Background: a robot's battery slides in from the rear and must be stopped and held down at its far end, where no hand can reach. The datum is the lower edge of the battery's front face.

- Battery: 134 wide, 160 high, 5.4 kg.
- It stands on a steel floor that runs on for 32 mm ahead of the face. An M5 thread waits in that floor, 17 mm ahead, on the middle line.
- A bought foam pad, 30 x 30 x 4 mm, goes on top of the battery and should be squeezed by about 1 mm.
- There is 40 mm of free height above this end of the battery.
- In a 2 g jolt this end lifts with about 30 N.
- Batteries and welded floors vary by a millimetre or so in length.
- One per robot, 30 a year. The battery goes in and out without tools at this end.

A strip bent to a Z gives stop, hold-down and foot in one piece. The battery simply runs in under the lip. I laser-cut it from 2 mm steel DC01, bend it twice and zinc plate it.

The strip is 30 mm wide, like the pad. The lip's underside is at 163 mm, so the 4 mm pad has 3 mm of room and is squeezed by 1. The lip reaches 36 mm over the battery, which covers the whole pad.

The foot is 28 mm long, within the floor's 32. Its slot, 8.5 x 5.5 mm, lets the bracket move 1.75 mm each way to meet the battery.

The 30 N acts at the pad's middle, 38 mm from the screw: 1.1 N m. Beside the slot 24.5 x 2 mm of steel is left, with a section modulus of 16 mm³, so the stress is about 70 MPa.

CAD program (build123d, mm):

```python
"""Battery bracket."""

from build123d import *

CLEAR = {3: 3.4, 4: 4.5, 5: 5.5, 6: 6.6, 8: 8.5}
BATTERY = (134, 200, 160)
HOLD_T, HOLD_W, HOLD_TOE, HOLD_LIP, HOLD_SCREW = 2, 30, 28, 36, 17
FOAM_GAP = 3


def outline(points):
    """The face inside points (u, v) or (u, v, corner radius)."""
    with BuildSketch() as s:
        Polygon(*[p[:2] for p in points], align=None)
        for p in points:
            if len(p) > 2:
                fillet(s.vertices().sort_by_distance((p[0], p[1], 0))[0], p[2])
    return s.sketch


def strip(path, t):
    """The section of a bent strip that lies left of a path. Bends have one thickness of inner radius, or the path's own radius."""
    near, far = [], []
    for i, p in enumerate(path):
        a, b = (Vector(q[0] - o[0], q[1] - o[1]).normalized() for o, q in (path[max(i - 1, 0):][:2], path[min(i, len(path) - 2):][:2]))
        shift = Vector(-a.Y - b.Y, a.X + b.X) * (t / (1 + a.dot(b)))
        grow = -t if a.cross(b).Z > 0 else t
        r = p[2] if len(p) > 2 else 2 * t if grow < 0 else t
        bent = 0 < i < len(path) - 1
        near.append((p[0], p[1], r)[:2 + bent])
        far.append((p[0] + shift.X, p[1] + shift.Y, r + grow)[:2 + bent])
    return outline(near + far[::-1])


top = BATTERY[2] + FOAM_GAP
with BuildPart() as p:
    extrude(Plane.YZ * strip([(-HOLD_LIP, top), (0, top), (0, 0), (HOLD_TOE, 0)], HOLD_T), HOLD_W / 2, both=True)
    with BuildSketch(), Locations((0, HOLD_SCREW)):
        SlotOverall(CLEAR[5] + 3, CLEAR[5], rotation=90)
    extrude(amount=HOLD_T, mode=Mode.SUBTRACT)

result = p.part
```
